- The job: close a micro servo from below, carry its control board and let the lead out.
- Datum: seam with the case body, z = 0, centred; room down to z = -4.15, screw heads included.
- Body above: 8.11 × 16.31 outside, with a rebate 7.41 × 15.61, 0.62 deep.
- Board: 6.5 × 12 × 0.6, from y = -4.75 to 7.25, top at z = -2.15, with solder joints underneath. One corner is cut away beyond x = 2.0 and y = 6.1. Its edges beyond x = ±2.7 are bare. Fingers above, over both long edges at y = -4.0 and 1.5, stop it from lifting.
- Two screws, 1 × 12 mm, heads 1.8 mm across, enter from below at (3.12, 7.22) and (-3.12, -7.22). They pass 6.5 mm of body and need at least 1.8 mm of thread beyond it.
- Lead: three 0.6 mm wires side by side, leaving at the +y end at the seam; it gets tugged.
- Dry use with some dust, 0 to 55 °C. Yearly need: 200,000.

A shallow tray moulded in PA6 does this, 3.8 mm deep with a 0.6 mm floor and 0.7 mm walls. It opens straight from the mould with half a degree of draft.

A 0.5 mm lip enters the body's rebate with 0.06 mm a side and laps the seam against dust. It is left out at the two screw corners, where solid posts carry the clamping force. The heads, 0.6 mm high, sit in seats 0.3 mm deep and end at z = -4.1, just within the room. That leaves 12 - 3.5 - 6.5 = 2.0 mm of thread in the far part.

Four ledges lift the board 0.45 mm off the floor, for its solder joints. They stand under the bare edges. A rib with a sloped top guides the board's end as it is laid in, and keeps 0.12 mm from it.

The notch for the lead is 1.92 mm wide and 0.48 mm high, so closing the case squeezes the wires by a fifth. Its floor falls away inward, with room for the drop of glue that takes the pull.

The model, in build123d:

```python
"""Bottom shell. Heights count from the gear deck, the top of the case body, so the seam is at z = -6.5."""

from math import radians, tan
from build123d import *

DRAFT = 0.5
LEAN = tan(radians(DRAFT))
CASE_W, CASE_L, CORNER_R = 8.0, 16.2, 0.7  # at the deck; the airframe's opening is 16.5 x 8.3
MIDDLE_H, BOTTOM_H = 6.5, 3.8
SEAM_Z, BASE_Z = -MIDDLE_H, -MIDDLE_H - BOTTOM_H
SLIP = 0.06
LEAD_IN, INSIDE_R = 0.08, 0.2  # chamfers and inside corners
MOTOR_SPACING, PIN_SPACING = 3.9, 4.2
OUTPUT_Y = (CASE_L - CASE_W) / 2
PIN_Y = OUTPUT_Y - PIN_SPACING
MOTOR_Y = PIN_Y - MOTOR_SPACING
WALL = 0.7
FLOOR_T = 0.6
INNER_R = 0.3
RIB_T = 0.5
LIP_T = 0.35
LIP_H = 0.5
SEAM_CHAMFER, BASE_R = 0.08, 0.15
FINGER_X = 2.7
FINGER_YS = (MOTOR_Y, 1.5)
LEDGE_W, LEDGE_L, BOARD_PLAY, BOARD_LEAD = 0.8, 1.2, 0.12, 0.3
SEAT_DEPTH = 0.3
SEAT_R = 1.0
SCREW_INSET = 0.88
SCREWS = [(end * (CASE_W / 2 - SCREW_INSET), end * (CASE_L / 2 - SCREW_INSET)) for end in (1, -1)]
SCREW_HOLE_D = 1.1
LOWER_POST_R = 1.0
BOARD_W = 6.5
BOARD_L = 12.0
BOARD_T = 0.6
BOARD_Y, BOARD_Z = 1.25, -9.25  # 0.45 over the floor, for the solder joints
WIRE_D = 0.6
NOTCH_W, NOTCH_H, NOTCH_EASE = 3 * WIRE_D + 2 * SLIP, 0.8 * WIRE_D, 0.3  # squeezes the lead by a fifth


def level(z):
    return Plane.XY.offset(z)


def case_outline(inset=0.0):
    with BuildSketch() as outline:
        RectangleRounded(CASE_W - 2 * inset, CASE_L - 2 * inset, max(CORNER_R - inset, INNER_R))
    return outline.sketch


def screw_corners(r):
    """The two screw corners, each rounded about its screw."""
    with BuildSketch() as corners:
        with Locations(*[(x + r * x / abs(x), y + r * y / abs(y)) for x, y in SCREWS]):
            RectangleRounded(4 * r, 4 * r, r)
    return corners.sketch


def drafted(outline, root, end, angle=DRAFT):
    """An outline extruded from one height to another, narrowing toward its end."""
    way, prisms = Plane((0, 0, root), z_dir=(0, 0, end - root)), []
    for area in outline.faces():
        with BuildPart() as prism:
            with BuildSketch(level(root)):
                add(area)
            extrude(amount=end - root)
            draft(prism.faces().filter_by(lambda face: abs(face.normal_at().Z) < 0.5), way, angle)
        prisms.append(prism.solid())
    return Part(prisms)


def core_pin(d, depth, lean=LEAN):
    """A moulded hole along +z: d at its middle, drafted, with a lead-in at its mouth."""
    r, slim = d / 2, depth * lean / 2
    with BuildPart() as pin:
        with BuildSketch(Plane.XZ):
            Polygon((0, 0), (r + slim + LEAD_IN, 0), (r + slim, LEAD_IN), (r - slim, depth), (0, depth), align=None)
        revolve(axis=Axis.Z)
    return pin.part


def bottom_room():
    """The room for the board"""
    with BuildPart() as room:
        add(drafted(case_outline(WALL - MIDDLE_H * LEAN), SEAM_Z + LIP_H, BASE_Z + FLOOR_T))
        fillet(room.edges().group_by(Axis.Z)[0], INSIDE_R)
        add(drafted(screw_corners(LOWER_POST_R), BASE_Z + FLOOR_T, SEAM_Z), mode=Mode.SUBTRACT)
    return room.part


def lead_notch():
    """The middle body's rim pinches the lead in it, and a drop of glue takes the pull"""
    with BuildPart() as notch:
        with BuildSketch(Plane.YZ):
            with Locations((CASE_L / 2, SEAM_Z - NOTCH_H)):
                Polygon((-1.5 * WALL, -NOTCH_EASE), (-WALL / 3, 0), (WALL, 0), (WALL, NOTCH_H + LIP_H), (-1.5 * WALL, NOTCH_H + LIP_H), align=None)
        extrude(amount=NOTCH_W / 2, both=True)
    return notch.part


grown = MIDDLE_H * LEAN
with BuildPart() as shell:
    add(drafted(case_outline(-grown), SEAM_Z, BASE_Z))
    fillet(shell.edges().group_by(Axis.Z)[0], BASE_R)
    chamfer(shell.edges().group_by(Axis.Z)[-1], SEAM_CHAMFER)
    # lip with a lead-in on both sides, open at the screw corners
    add(drafted(case_outline(WALL - grown - LIP_T + SLIP), SEAM_Z, SEAM_Z + LIP_H))
    add(drafted(case_outline(WALL - grown), SEAM_Z + LIP_H, SEAM_Z), mode=Mode.SUBTRACT)
    chamfer(shell.edges().group_by(Axis.Z)[-1], LEAD_IN)
    add(drafted(screw_corners(LOWER_POST_R + SLIP), SEAM_Z + LIP_H, SEAM_Z), mode=Mode.SUBTRACT)
    add(bottom_room(), mode=Mode.SUBTRACT)
    # ledges under the board, and a rib whose ramp guides its end
    with BuildSketch(level(BASE_Z + FLOOR_T)):
        with Locations(*[(side * (FINGER_X + LEDGE_W / 2), y) for side in (1, -1) for y in FINGER_YS]):
            Rectangle(LEDGE_W, LEDGE_L)
    extrude(amount=BOARD_Z - BASE_Z - FLOOR_T)
    with BuildSketch(Plane.YZ):
        with Locations((BOARD_Y - BOARD_L / 2 - BOARD_PLAY, BASE_Z + FLOOR_T)):
            top = BOARD_Z + BOARD_T - BASE_Z - FLOOR_T
            Polygon((0, 0), (0, top - BOARD_LEAD), (-BOARD_LEAD, top), (-RIB_T, top), (-RIB_T, 0), align=None)
    extrude(amount=BOARD_W / 4, both=True)
    # screw seats and holes
    with BuildSketch(level(BASE_Z)):
        add(screw_corners(SEAT_R))
    extrude(amount=SEAT_DEPTH, mode=Mode.SUBTRACT)
    with Locations(*[Location((x, y, SEAM_Z), (180, 0, 0)) for x, y in SCREWS]):
        add(core_pin(SCREW_HOLE_D + BOTTOM_H * LEAN, BOTTOM_H), mode=Mode.SUBTRACT)
    add(lead_notch(), mode=Mode.SUBTRACT)

result = shell.part
```
